This is the side of an electric bass's body on which the player's forearm rests; it also carries both strap buttons. Measure x from the centre line, z up from the tail, depth back from the fingerboard's glue plane.

- Maple core: side at x = 39.5 − 0.009z. Its front is arched to radius 800 from depth 3, its back hollowed to 1,400 from depth 45. Run on flush.
- Neck heel: rises out of the core to depth 0 from z 310 up, side at x = 39.75 − 0.017z. A 6.5 mm fillet blends it into the body and runs about 4 mm onto this part.
- Two 8 × 35 dowels, half in each part: z 30 and 328, depth 26.
- Two pickups, reaching x 51, 38 long: z 150 and 215, on foam at depths 21 and 22. A 2.5 mm wood screw at x 46 holds each.
- Bridge: to x 47, z 64 to 116, underside at depth 5. It must bear on the core only.
- Strap buttons: 3.5 mm screws, 23.5 mm deep, 140 N sideways. The upper lies at z 470 to 540, the lower by the tail.

Keep x under 180. Expect sweat. 1,000 a year, as light as is practical.

Apart from the strap this piece carries little, so weight and feel decide. I choose ash, grain lengthwise, routed from back and front, drilled in a jig and varnished against sweat.

The horn reaches far enough to seat the upper strap button at about z 487, inside its band. Both button holes are 2.5 mm across and 26 mm deep, so the screws cut their own thread without bottoming.

Following the core's arch and hollow, the wing thins to about 35 mm at its widest point, x 163. The front edge is rounded to 9 mm for the forearm, the back edge to 13 mm for the ribs.

The bridge recess is floored at depth 5.5, which leaves 0.5 mm of air under the bridge, so only the core supports it. The pickup pockets leave 0.5 mm round the cases and have 4 mm corners that a router can cut. The dowel holes are 18 mm deep, 0.5 mm more than half a dowel, to leave room for glue.

CAD program (FreeCAD, mm):

```python
"""Bass wing."""

import FreeCAD as App
import Part
from FreeCAD import Vector
from math import sin, sqrt, tan

SCALE = 889
NUT_Z = 985
NUT_W = 46
BRIDGE_Z = NUT_Z - SCALE
BOARD_END = 310
BOARD_CORNER = 5
BODY = [(50, 0, 225), (123, 36, 125), (174, 96, 90), (145, 189, 500), (97, 282, 110), (133, 388, 475), (148, 443, 75), (134, 480, 26),
        (98, 496, 20), (85, 424, 100), (68, 363, 30), (27, 395, 29), (1, 405, 18), (-26, 366, 80), (-56, 344, 30), (-145, 404, 14),
        (-144, 369, 19), (-112, 317, 110), (-110, 244, 160), (-176, 90, 80), (-124, 25, 110), (-49, 0, 270)]
FRONT_Y, FRONT_R, FRONT_EDGE = -3, 800, 9  # the arched front
BACK_Y, BACK_R, BACK_EDGE = -45, 1400, 13  # the hollow back
CORE_HALF, CORE_TAPER, BLEND = 39.5, 0.009, 6.5
DOWEL_D, DOWEL_L, DOWEL_Y, DOWEL_ZS = 8, 35, -26, (30, 328)
NECK_TAPER, NECK_FLAT, RAW_TOP = 0.017, 2, 8
HEEL = [(BOARD_END, 23, 27, 39, 4), (330, 23, 27, 39, 4), (350, 22, 27, 39, 4), (365, 16, 26, 39, 5), (380, 7, 23, 38, 6), (392, 3, 19, 35, 7),
        (404, 2, 12, 27, 6), (416, 2, 5, 21, 3), (428, 2, 2.5, 18.7, 1), (440, 2, 2, 18, 0), (452, 2, 2, 18, 0)]
BRIDGE_Y = -5
BASE_W = 94
BASE_FROM = -32
BASE_TO = 20
BASE_CORNER = 4
WING_RELIEF = 0.5
PICKUP = (102, 38, 20)
PICKUP_ZS = (215, 150)
PICKUP_TOPS = (5, 6)
PICKUP_SCREW_X = 46
FOAM_FITTED = 7
BUTTONS = [(113, 488), (86, 17)]
BUTTON_CORNERS = (8, 0)  # the rounded corners of BODY that the buttons sit on


def neck_half(z):
    return NUT_W / 2 + (NUT_Z - z) * NECK_TAPER


def core_half(z):
    return CORE_HALF - z * CORE_TAPER


def sag(x, radius):
    return radius - sqrt(radius**2 - x**2)


def corner_arc(corners, i):
    """Start, middle, end and centre of the arc that rounds corner i."""
    near = (corners[i - 1], corners[i], corners[(i + 1) % len(corners)])
    before, here, after = [Vector(u, 0, v) for u, v, _ in near]
    radius = corners[i][2]
    back = (before - here).normalize()
    ahead = (after - here).normalize()
    half = back.getAngle(ahead) / 2
    reach = radius / tan(half)
    inward = (back + ahead).normalize()
    centre = here + inward * (radius / sin(half))
    return here + back * reach, centre - inward * radius, here + ahead * reach, centre


def rounded(corners):
    """A closed outline from corners (u, v, radius)."""
    arcs = [corner_arc(corners, i)[:3] for i in range(len(corners))]
    edges = []
    for i, (start, middle, end) in enumerate(arcs):
        edges.append(Part.Arc(start, middle, end).toShape())
        edges.append(Part.makeLine(end, arcs[(i + 1) % len(arcs)][0]))
    return Part.Wire(edges)


def on_edge(x, z, corner):
    """The place on the body's edge nearest to x, z, halfway between the rounds, and the direction inward."""
    centre = corner_arc(BODY, corner)[3]
    out = (Vector(x, 0, z) - centre).normalize()
    point = centre + out * BODY[corner][2]
    y = (FRONT_Y - sag(x, FRONT_R) - FRONT_EDGE + BACK_Y - sag(x, BACK_R) + BACK_EDGE) / 2
    return Vector(point.x, y, point.z), Vector(-out.x, 0, -out.z)


pickup_floors = [(top - PICKUP[2] - FOAM_FITTED, z) for top, z in zip(PICKUP_TOPS, PICKUP_ZS)]
button_at = [on_edge(x, z, corner) for (x, z), corner in zip(BUTTONS, BUTTON_CORNERS)]
# mouth, direction, diameter, depth
bass_holes = [
    *[(Vector(core_half(z), DOWEL_Y, z), Vector(1, 0, 0), DOWEL_D, DOWEL_L / 2 + 0.5) for z in DOWEL_ZS],
    *[(Vector(PICKUP_SCREW_X, y, z), Vector(0, -1, 0), 1.8, 14) for y, z in pickup_floors],
    *[(mouth, inward, 2.5, 26) for mouth, inward in button_at]]


def neck_section(z, half, treble, bass, depth, flat, ridge=0):
    """Straight sides and two quarter ellipses, which meet a flat on the back."""
    def line(start, end):
        return Part.makeLine(Vector(*start, z), Vector(*end, z))

    def quarter(start, middle, end, x, y, x_radius, y_radius):
        arc = Part.Arc(Vector(*start, 0), Vector(*middle, 0), Vector(*end, 0)).toShape()
        return arc.transformGeometry(App.Matrix(
            x_radius, 0, 0, x,
            0, y_radius, 0, y,
            0, 0, 1, z,
            0, 0, 0, 1))

    s = sqrt(0.5)
    return Part.Wire([
        line((-half, -treble), (-half, RAW_TOP)),
        line((-half, RAW_TOP), (half, RAW_TOP)),
        line((half, RAW_TOP), (half, -bass)),
        quarter((1, 0), (s, -s), (0, -1), ridge + flat, -bass, half - ridge - flat, depth - bass),
        line((ridge + flat, -depth), (ridge - flat, -depth)),
        quarter((0, -1), (-s, -s), (-1, 0), ridge - flat, -treble, half + ridge - flat, depth - treble)])


def heel_sections():
    return [neck_section(z, neck_half(z), treble, bass, depth, NECK_FLAT, ridge) for z, treble, bass, depth, ridge in HEEL]


def carved_body():
    """Core, heel and wings as they are when glued up."""
    arch = Part.makeCylinder(FRONT_R, 520, Vector(0, FRONT_Y - FRONT_R, -10))
    hollow = Part.makeCylinder(BACK_R, 520, Vector(0, BACK_Y - BACK_R, -10))
    slab = Part.Face(rounded(BODY)).extrude(Vector(0, -70, 0)).common(arch).cut(hollow)
    back = min(slab.Faces, key=lambda face: face.CenterOfMass.y)
    slab = slab.makeFillet(BACK_EDGE, back.Edges)
    front = max(slab.Faces, key=lambda face: face.CenterOfMass.y)
    slab = slab.makeFillet(FRONT_EDGE, front.Edges)

    heel = Part.makeLoft(heel_sections(), True, False, False, 8)
    end = min(heel.Faces, key=lambda face: face.CenterOfMass.z)
    across = sorted(end.Edges, key=lambda edge: edge.CenterOfMass.x)
    heel = heel.makeFillet(BOARD_CORNER, [across[0], across[-1]])

    def on_seam(edge):
        """Whether the edge lies where heel and slab meet."""
        middle = Part.Vertex(edge.discretize(3)[1])
        return all(middle.distToShape(part)[0] < 0.01 for part in (heel, slab))

    body = heel.fuse(slab).removeSplitter()
    seam = [edge for edge in body.Edges if on_seam(edge)]
    return body.makeFillet(BLEND, seam)


def core_room():
    corners = [Vector(side * core_half(z), 10, z) for side, z in ((1, -10), (1, 520), (-1, 520), (-1, -10))]
    return Part.Face(Part.makePolygon(corners + corners[:1])).extrude(Vector(0, -80, 0))


def pocket(y, z, width, length, radius):
    """Room above a floor at y, open to the front."""
    room = Part.makeBox(width, 60, length, Vector(-width / 2, y, z - length / 2))
    upright = [edge for edge in room.Edges if abs(edge.tangentAt(edge.FirstParameter).y) > 0.99]
    return room.makeFillet(radius, upright)


wing = max(carved_body().cut(core_room()).Solids, key=lambda solid: solid.CenterOfMass.x)

# bridge recess
wing = wing.cut(pocket(BRIDGE_Y - WING_RELIEF, BRIDGE_Z + (BASE_FROM + BASE_TO) / 2, BASE_W + 1, BASE_TO - BASE_FROM + 1, BASE_CORNER + 0.5))

# pickup pockets
for y, z in pickup_floors:
    wing = wing.cut(pocket(y, z, PICKUP[0] + 1, PICKUP[1] + 1, 4))

for mouth, inward, d, depth in bass_holes:
    wing = wing.cut(Part.makeCylinder(d / 2, depth + 0.5, mouth - inward * 0.5, inward))

result = wing
Part.show(result)
```
